A carriage drives itself along a fixed rack, and this toothed shaft passes the force from a belt pulley to that rack. All positions are along its axis from the toothed end.

- Rack: module 1, 20° pressure angle, its pitch line 9 mm from the axis, its front face at 12.3 mm. A fixed plate lies 1 mm beyond the datum.
- Bearing 6001 (12 × 28 × 8 mm) at 34 to 42 mm. The shaft reaches it through a 22 mm hole.
- Pulley: 12.02 mm bore, hub from 42 to 60 mm, with a 4 × 4 × 12 mm key centred at 50 mm.
- Bearing 6801 (12 × 21 × 5 mm) at 60 to 65 mm.
- Force at the teeth: 275 N steady, 500 N peak, both ways.
- Greased, with some grit.
- 300 a year.

Module 1 with its pitch line 9 mm away means 18 teeth and a 15.5 mm root. A separate gear on a 12 mm shaft would keep only 1.75 mm under its teeth, before any keyway. So the teeth are cut on the shaft itself.

C45 steel bar is turned, the keyway is milled, and the teeth are hobbed and then induction hardened. They are 12.3 mm long, flush with the rack's face. At 500 N the root stress is about 500 / (12.3 × 1 × 0.31) = 131 MPa.

The flanks are the weak spot. Their radius at the pitch line is 9 × sin 20° = 3.08 mm. At the steady 275 N, which is 293 N square to the flank, the contact stress is 0.418 × √(293 × 210000 / (12.3 × 3.08)) = 533 MPa; at 500 N it is 718 MPa. Unhardened C45 bears only about 500 MPa for long, and grit wears it sooner. So plain hobbed teeth would pit. These are hardened to 50 to 55 HRC, to below their roots, and bear about 1000 MPa. The bearing seats, over 20 mm away, stay soft and keep their size. Zinc plating is followed at once by baking at about 200 °C, since hydrogen from the bath can crack hard teeth. The rack's flanks bear the same stress, though each of its teeth only once a pass; its designer is asked to check them at 533 and 718 MPa.

Behind the teeth the shaft is 15 mm, just under the root, so the hob runs out freely. The step to 12 mm at 34 mm is the first bearing's shoulder. From there one 12.01 mm diameter runs to the end and serves both bearings and the pulley.

The teeth overhang the first bearing's middle by 32 mm. With the separating force the load is 532 N, which bends the 12 mm section to about 100 MPa.

CAD program (FreeCAD, mm):

```python
"""Pinion. Cut on its shaft; z = 0 is the free end of the teeth."""

import math
import FreeCAD as App
import Part
from FreeCAD import Vector

LEAD_IN = 0.5
K5 = 0.01
BEARINGS = {"6903": (17, 30, 7, 21.2), "6001": (12, 28, 8, 17.1), "6801": (12, 21, 5, 14.9),  # bore, outside, width, inner ring
            "6004": (20, 42, 12, 27), "6804": (20, 32, 7, 23.8), "30/8": (8, 22, 11, 12.5), "R8": (12.7, 28.575, 7.94, 17.5),
            "3001": (12, 28, 12, 17.1)}
RAIL_X = -82
DATUM = 1
RAIL_FACE = RAIL_X - DATUM
RACK_SIZE = 14.287
MODULE = 1
PINION_TEETH = 18
BLOCK_H = 28
CARRIAGE_X = RAIL_X - BLOCK_H
CARRIAGE_T = 16
CARRIAGE_FRONT = CARRIAGE_X - CARRIAGE_T
SADDLE_T = 25
SADDLE_WALL = 7
SADDLE_FRONT = CARRIAGE_FRONT - SADDLE_T
Y = Vector(0, 1, 0)
Z = Vector(0, 0, 1)


def keyway(d, width, z0, z1):
    """A keyway for a DIN 6885 key, 0.6 of its width deep, in the +y side of a shaft along z."""
    r, y = width / 2, d / 2 - 0.6 * width
    a, b = Vector(-r, y, z0 + r), Vector(-r, y, z1 - r)
    c, e = Vector(r, y, z1 - r), Vector(r, y, z0 + r)
    slot = Part.Wire([
        Part.LineSegment(a, b).toShape(),
        Part.Arc(b, Vector(0, y, z1), c).toShape(),
        Part.LineSegment(c, e).toShape(),
        Part.Arc(e, Vector(0, y, z0), a).toShape(),
    ])
    return Part.Face(slot).extrude(Y * width)


def turned(steps, chamfer=LEAD_IN):
    """The half section of a stepped round piece along z, from (diameter, from, to); both ends have a lead-in."""
    points = [(d / 2, z) for d, z0, z1 in steps for z in (z0, z1)]
    (r0, z0), (r1, z1) = points[0], points[-1]
    points = [(r0 - chamfer, z0), (r0, z0 + chamfer), *points[1:-1], (r1, z1 - chamfer), (r1 - chamfer, z1)]
    points += [(0, z1), (0, z0)]
    return Part.Face(Part.makePolygon([Vector(x, 0, z) for x, z in [*points, points[0]]]))


def gear(module, teeth, backlash=0.06):
    """Involute teeth of 20 degrees, one of them on +x."""
    pitch = module * teeth / 2
    base, tip, root = pitch * math.cos(math.radians(20)), pitch + module, pitch - 1.25 * module
    foot = max(base, root)

    def involute(r):
        a = math.acos(min(base / r, 1))
        return math.tan(a) - a

    def half(r):
        return (math.pi * module / 2 - backlash) / (2 * pitch) + involute(pitch) - involute(r)

    def at(k, r, way):
        t = math.tau * k / teeth + way * half(r)
        return Vector(r * math.cos(t), r * math.sin(t), 0)

    edges = []
    for k in range(teeth):
        if foot > root:
            edges.append(Part.LineSegment(at(k, root, -1), at(k, foot, -1)).toShape())
        edges.append(Part.Arc(at(k, foot, -1), at(k, pitch, -1), at(k, tip, -1)).toShape())
        edges.append(Part.Arc(at(k, tip, -1), at(k, tip, 0), at(k, tip, 1)).toShape())
        edges.append(Part.Arc(at(k, tip, 1), at(k, pitch, 1), at(k, foot, 1)).toShape())
        if foot > root:
            edges.append(Part.LineSegment(at(k, foot, 1), at(k, root, 1)).toShape())
        edges.append(Part.LineSegment(at(k, root, 1), at((k + 1) % teeth, root, -1)).toShape())
    return Part.Face(Part.Wire(edges))


start, width = RAIL_FACE - 1, RACK_SIZE - DATUM - 1
shoulder, end = start - CARRIAGE_FRONT - BEARINGS["6001"][2], start - SADDLE_FRONT - SADDLE_WALL + BEARINGS["6801"][2]

teeth = gear(MODULE, PINION_TEETH).extrude(Z * width)  # induction hardened to 50 to 55 HRC after hobbing
teeth.rotate(Vector(0, 0, 0), Z, 90)
shaft = turned([(15, width - 1, shoulder), (12 + K5, shoulder, end)]).revolve(Vector(0, 0, 0), Z, 360)
part = teeth.fuse(shaft).removeSplitter()
part = part.cut(keyway(12, 4, start - CARRIAGE_FRONT + 2, start - CARRIAGE_FRONT + 14))

result = part
Part.show(result)
```
